The shoulders of a human-sized robot must lift off its central column for assembly. Two of these parts, one ahead and one behind, hang from the shoulder bar and straddle the column. Heights are from the bar's axis. Bar and column are 40 mm square steel tubes with their faces in line, of 2 mm wall and with corners rounded to 4 mm; the column's top is 22 mm below the axis. A shim in the welding jig holds each plate 0.2 mm off the bar's face, which gives it that much play on the column. Two 8 mm shoulder screws run fore and aft through reamed sleeves in the column, 34 and 98 mm below. The upper one alone sets the shoulders' height.

A loaded tray puts 29 N m forward on the joint. Other brackets leave a width of 90 mm, and a strut passes 142 mm below the axis. Robots are built at 200 a year, which takes 400 of them.

Each plate works as one side of a socket, in tension or compression: 29 N m over 43 mm between the plates is about 670 N. A 3 mm strip of S235 steel, 50 mm wide, has 126 mm² left beside a bolt hole, so the stress is about 5 MPa. Width and thickness are there for stiffness and welding.

The plate laps the bar from 14 mm above its axis, which leaves 2 mm of flat below the bar's rounded corner for the weld along the top. A 2 mm fillet weld fits there, and is as large as the bar's 2 mm wall should take. On the 38 mm between the plate's rounded corners its throat is 1.4 mm, so 670 N puts about 13 MPa on it. The plate's lower end flares 4 mm outward over the last 15 mm, so the shoulders find the column when they are lowered. It ends 133 mm below the axis, clear of the strut.

The upper hole is 8 mm and fits the screw; the lower is 8.2 mm, to take up error in pitch. Both are finished after welding, since the heat would move them. Laser cutting and one bend make the blank.

The model, in build123d:

```python
"""Cheek plate. Two of them, welded to the shoulder bar, straddle the column; their flared ends lead it in.

It is drawn lying flat: y is the height above the floor, with the bar's axis at SHOULDER_Z, and z points away from the column.
"""

from build123d import *

SHOULDER_Z = 1116
CHEEK = (50, 132, 3)
CHEEK_FLARE = (4, 15)
CHEEK_BOLTS_Z = (1018, 1082)
FIT, FIT_LOOSE = 8, 8.2  # arms and shoulders sit on ISO 7379 shoulder screws: reamed holes, but for the lower one in each plate, which takes up the error in pitch
CUT = Mode.SUBTRACT


def holes(diameter, *places, depth=40):
    """Drills the piece in hand at these places, along their z and through on both sides."""
    with Locations(*places):
        Cylinder(diameter / 2, depth, mode=CUT)


def folded(plane, thickness, *corners):
    """The section of a bent sheet along this middle line, with an inside radius of one thickness."""
    with BuildSketch(plane) as section:
        with BuildLine():
            FilletPolyline(*corners, radius=1.5 * thickness)
        trace(line_width=thickness)
    return section.sketch


top, middle = SHOULDER_Z + 14, CHEEK[2] / 2
knee = top - CHEEK[1]
with BuildPart() as cheek:
    extrude(folded(Plane.YZ, CHEEK[2], (top, middle), (knee, middle), (knee - CHEEK_FLARE[1], middle + CHEEK_FLARE[0])), CHEEK[0] / 2, both=True)
    fillet(cheek.edges().filter_by(Axis.Z).group_by(Axis.Y)[-1], 6)
    for size, z in zip((FIT_LOOSE, FIT), CHEEK_BOLTS_Z):
        holes(size, (0, z))

result = cheek.part
```
